An electric push rod hangs by this piece from a fixed 10 mm pin, through a 6 mm tongue that extends 20 mm past the pin. Take z = 0 at its gasket face, positive into the gearbox, with the screw's axis at the centre and the pin parallel to x. The gearbox's rear edge lies at z = 0.8, is 47 mm wide from y = 23.5 to −39.5, has corners chamfered by 6.5 mm (top, +x side), 2.5 mm (top, −x side) and 4 mm (both at the bottom), has 2.5 mm walls and takes countersunk ST3.5 screws at x = ±17.9, y = 17.9 and −33.9. A thrust bearing, 28 mm across and 9 mm high, starts at z = 0.8 and pushes back with 6000 N; the screw is guided elsewhere. A fixed brake spring, 28.4 mm across, lies from z = 10, and its 2.2 mm wide leg, which points to −y at x = −3, z = 11, needs holding against about 300 N sideways. Pull is 4000 N. We need 50,000 a year.

The full push ends here, so the plate is metal: A380, die cast, with the bearing seat faced and the pin hole drilled to 10.2 mm.

Two lugs, each 7.5 mm thick at the pin, see 6000 / (2 × 7.5 × 10) = 40 MPa. The slot is 8 mm wide there and opens outward for draft. Its floor lies 22.5 mm from the pin, which clears the tongue by 2.5 mm. Six shallow pockets in each lug's outer face thin the section round the hole.

On the inside, a 21 mm high spigot holds the bearing and shrouds the spring's rear half, with a 2.4 mm notch for the leg. The seat is 28.4 mm across, so that the washer can centre itself on the screw. Ribs 12 mm high stiffen the 4.5 mm plate and centre it in the gearbox with 0.15 mm of play. Corner pads 0.8 mm high set the gasket's squeeze.

The model, in FreeCAD:

```python
"""Rear plate."""

import FreeCAD as App
import Part
from FreeCAD import Vector
from math import copysign, cos, radians, sin, sqrt, tan

PIN_D = 10.2  # for 10 mm clevis pins
CAST_DRAFT = 2
WALL = 2.5
HUB_L = 14
BOX_HALF = 23.5
BOX_BELOW = 39.5
NEAR_CHAMFER, FAR_CHAMFER, LOW_CHAMFER = 6.5, 2.5, 4
WORM_AT = 37
PLATE_SCREWS = [(x, y) for y in (17.9, -33.9) for x in (17.9, -17.9)]
REAR_BORE = 15
REAR_D = 28
REAR_W = 9
HUB_AT = WORM_AT - HUB_L / 2
DRUM_D = 24
DRUM_L = 21
DRUM_AT = HUB_AT - DRUM_L
REAR_AT = DRUM_AT - REAR_W
BRAKE_WIRE = 2.2
BRAKE_WIDTH = 2
BRAKE_BEND = 3
BRAKE_START = 1.2
BRAKE_R = (DRUM_D + BRAKE_WIRE) / 2
GASKET_GAP = 0.8
PLATE_T, PLATE_RIM, PLATE_ROUND = 4.5, 0.8, 1.2
FORK_AT, FORK_R, FORK_HALF, FORK_GAP, FORK_FLOOR, FORK_ROUND = 28.5, 12, 11.5, 8, 1.5, 2
POCKET_R, POCKET_W, POCKET_ARC, POCKET_DEPTH, POCKETS = 8.3, 1.6, 34, 2, 6
SPIGOT_R = 18.5
SPIGOT_L = 21
PLATE_SEAT_D = REAR_D + 0.4
RIB_T = 3
RIB_H = 12
RIB_X = 10.5
PLATE_HEAD_D = 6.8
PLATE_HOLE_D = 3.9
PLATE_SEAT = REAR_AT + GASKET_GAP


def slope(length, angle):
    return length * tan(radians(angle))


def box_outline(grow=0, radius=1, z=0):
    side, bottom = BOX_HALF + grow, -BOX_BELOW - grow
    near, far, low = [c + (2 - sqrt(2)) * grow for c in (NEAR_CHAMFER, FAR_CHAMFER, LOW_CHAMFER)]
    points = [
        Vector(-side + low, bottom, z),
        Vector(side - low, bottom, z),
        Vector(side, bottom + low, z),
        Vector(side, side - near, z),
        Vector(side - near, side, z),
        Vector(-side + far, side, z),
        Vector(-side, side - far, z),
        Vector(-side, bottom + low, z),
    ]
    # every corner turns by 45 degrees
    setback, rise = slope(radius, 22.5), radius / cos(radians(22.5)) - radius
    rounds = []
    for before, corner, after in zip(points[-1:] + points[:-1], points, points[1:] + points[:1]):
        back, ahead = (before - corner).normalize(), (after - corner).normalize()
        middle = (back + ahead).normalize()
        rounds.append((corner + back * setback, corner + middle * rise, corner + ahead * setback))
    edges = []
    for (start, middle, end), following in zip(rounds, rounds[1:] + rounds[:1]):
        edges.append(Part.Arc(start, middle, end).toShape())
        edges.append(Part.LineSegment(end, following[0]).toShape())
    return Part.Wire(edges)


def corner_blocks(radius):
    """A block round each of the plate's screws, reaching out past the box's corner."""
    blocks = []
    for x, y in PLATE_SCREWS:
        corner = Vector(x + copysign(10 - radius, x) - 10, y + copysign(10 - radius, y) - 10, 0)
        block = Part.makeBox(20, 20, GASKET_GAP, corner)
        upright = [e for e in block.Edges if abs(e.tangentAt(e.FirstParameter).z) > 0.9]
        blocks.append(block.makeFillet(radius, upright))
    return Part.makeCompound(blocks)


def turned(points):
    """A solid of revolution about z from (diameter, z) corners."""
    corners = [Vector(d / 2, 0, z) for d, z in points]
    face = Part.Face(Part.makePolygon(corners + corners[:1]))
    return face.revolve(Vector(0, 0, 0), Vector(0, 0, 1), 360)


def drafted_block(x, y, z, length, width, height, angle):
    """A block centred on (x, y) that narrows by the draft angle from z to z + height."""
    sections = []
    for level, inset in ((z, 0), (z + height, slope(abs(height), angle))):
        a, b = length / 2 - inset, width / 2 - inset
        corners = [Vector(x + i * a, y + j * b, level) for i, j in ((-1, -1), (1, -1), (1, 1), (-1, 1))]
        sections.append(Part.makePolygon(corners + corners[:1]))
    return Part.makeLoft(sections, True, True)


def fork():
    """The two lugs, on the plate's rear face at z = 0."""
    reach, lean = FORK_AT - PLATE_T, radians(CAST_DRAFT)
    y, z, root = FORK_R * cos(lean), -reach - FORK_R * sin(lean), FORK_R / cos(lean) + slope(reach, CAST_DRAFT)
    sides = drafted_block(
        0, 0, -reach - FORK_R - 1, 2 * (FORK_HALF - slope(FORK_R + 1, 1)), 4 * FORK_R, 2 * FORK_AT, -1
    )
    gap = drafted_block(
        0, 0, -FORK_FLOOR, FORK_GAP - 2 * slope(reach - FORK_FLOOR, 1), 4 * FORK_R, -2 * FORK_AT, -1
    )
    x = -2 * FORK_HALF
    flanks = Part.makePolygon([Vector(x, -y, z), Vector(x, -root, 0), Vector(x, root, 0), Vector(x, y, z)])
    end = Part.Arc(Vector(x, y, z), Vector(x, 0, -reach - FORK_R), Vector(x, -y, z)).toShape()
    profile = Part.Face(Part.Wire(flanks.Edges + [end]))
    lugs = profile.extrude(Vector(4 * FORK_HALF, 0, 0)).common(sides).removeSplitter()
    edges = [e for e in lugs.Edges if abs(e.CenterOfMass.x) > FORK_HALF - 1 and e.CenterOfMass.z < -1]
    return lugs.makeFillet(FORK_ROUND, edges).cut(gap)


def pocket_outline(width, z):
    """A curved slot round the z axis, at height z."""
    c, s = cos(radians(POCKET_ARC / 2)), sin(radians(POCKET_ARC / 2))
    inner, outer = POCKET_R - width / 2, POCKET_R + width / 2
    end_x, end_y = POCKET_R * c - width / 2 * s, POCKET_R * s + width / 2 * c
    points = [
        Vector(outer * c, -outer * s, z),
        Vector(outer, 0, z),
        Vector(outer * c, outer * s, z),
        Vector(end_x, end_y, z),
        Vector(inner * c, inner * s, z),
        Vector(inner, 0, z),
        Vector(inner * c, -inner * s, z),
        Vector(end_x, -end_y, z),
    ]
    points.append(points[0])
    return Part.Wire([Part.Arc(*points[i:i + 3]).toShape() for i in (0, 2, 4, 6)])


def fork_pocket():
    """One of the curved pockets round the pin hole."""
    height = 2 * POCKET_DEPTH
    floor = pocket_outline(POCKET_W, 0)
    mouth = pocket_outline(POCKET_W + 2 * slope(height, 5), height)
    return Part.makeLoft([floor, mouth], True, True)


def plate_casting():
    """The rear plate as cast; z = 0 is its face toward the housing."""
    pocket = fork_pocket()
    inside, sink, leg = BOX_HALF - WALL - 0.15, (PLATE_HEAD_D - PLATE_HOLE_D) / 2, DRUM_AT + GASKET_GAP + BRAKE_START
    draft = slope(PLATE_T, CAST_DRAFT)
    rear_outline = box_outline(PLATE_RIM - draft, 1 - draft, -PLATE_T)
    plate = Part.makeLoft([box_outline(PLATE_RIM), rear_outline], True, False)
    rear_face = min(plate.Faces, key=lambda f: f.CenterOfMass.z)
    plate = plate.makeFillet(PLATE_ROUND, rear_face.Edges)
    plate = plate.fuse(fork().translated(Vector(0, 0, -PLATE_T))).removeSplitter()
    root_edges = [
        e
        for e in plate.Edges
        if abs(e.CenterOfMass.z + PLATE_T) < 1e-4 and e.CenterOfMass.Length < 2 * FORK_R - 4
    ]
    plate = plate.makeFillet(1, root_edges)
    for side in (1, -1):
        face = App.Placement(
            Vector(side * (FORK_HALF - POCKET_DEPTH), 0, -FORK_AT),
            App.Rotation(Vector(0, 1, 0), Vector(0, 0, side), Vector(side, 0, 0)),
        )
        for i in range(POCKETS):
            turn = App.Placement(Vector(0, 0, 0), App.Rotation(Vector(0, 0, 1), i * 360 / POCKETS))
            cutter = pocket.copy()
            cutter.Placement = face * turn
            plate = plate.cut(cutter)

    # Corner pads that set the gasket's squeeze, the spigot that holds the thrust bearing and shrouds the brake spring, and ribs that stiffen and centre it
    pads = Part.Face(box_outline()).extrude(Vector(0, 0, GASKET_GAP)).common(corner_blocks(1.7))
    spigot = Part.makeCone(SPIGOT_R, SPIGOT_R - slope(SPIGOT_L, CAST_DRAFT), SPIGOT_L)
    cross_rib = drafted_block(0, 0, 0, 2 * inside, RIB_T, RIB_H, CAST_DRAFT)
    rib_l = 2 * inside + BOX_BELOW - BOX_HALF
    long_ribs = [
        drafted_block(x, inside - rib_l / 2, 0, RIB_T, rib_l, RIB_H, CAST_DRAFT) for x in (RIB_X, -RIB_X)
    ]
    plate = plate.multiFuse(pads.Solids + [spigot, cross_rib] + long_ribs).removeSplitter()
    plate = plate.cut(turned([(0, 0), (REAR_BORE - 1, 0), (REAR_BORE, PLATE_SEAT + 0.3), (PLATE_SEAT_D + 0.2, PLATE_SEAT + 0.3), (PLATE_SEAT_D + 1, SPIGOT_L), (0, SPIGOT_L)]))

    # notch for the brake spring's leg
    notch_at = leg - BRAKE_WIDTH / 2 - 0.2
    notch = drafted_block(
        -BRAKE_BEND, -SPIGOT_R + 2, notch_at, BRAKE_WIRE + 0.2, 8, SPIGOT_L, -CAST_DRAFT
    )
    x, y, width = 1 - BRAKE_BEND, -BRAKE_R - 1, 1.6 * sqrt(2)
    notch_corner = drafted_block(x, y, notch_at, width, width, SPIGOT_L, -CAST_DRAFT)
    notch_corner = notch_corner.rotated(Vector(x, y, 0), Vector(0, 0, 1), 45)
    plate = plate.cut(notch).cut(notch_corner)

    screw = turned([(0, 0), (PLATE_HEAD_D, 0), (PLATE_HOLE_D, sink), (PLATE_HOLE_D + 0.4, PLATE_T + GASKET_GAP), (0, PLATE_T + GASKET_GAP)])
    for x, y in PLATE_SCREWS:
        plate = plate.cut(screw.translated(Vector(x, y, -PLATE_T)))
    return plate


casting = plate_casting()
# the screw is guided elsewhere, so the thrust bearing's washer has room to centre itself
seat = Part.makeCylinder(PLATE_SEAT_D / 2, SPIGOT_L, Vector(0, 0, PLATE_SEAT))
pin = Part.makeCylinder(PIN_D / 2, 4 * FORK_HALF, Vector(-2 * FORK_HALF, 0, -FORK_AT), Vector(1, 0, 0))

result = casting.cut(seat).cut(pin).removeSplitter()
Part.show(result)
```
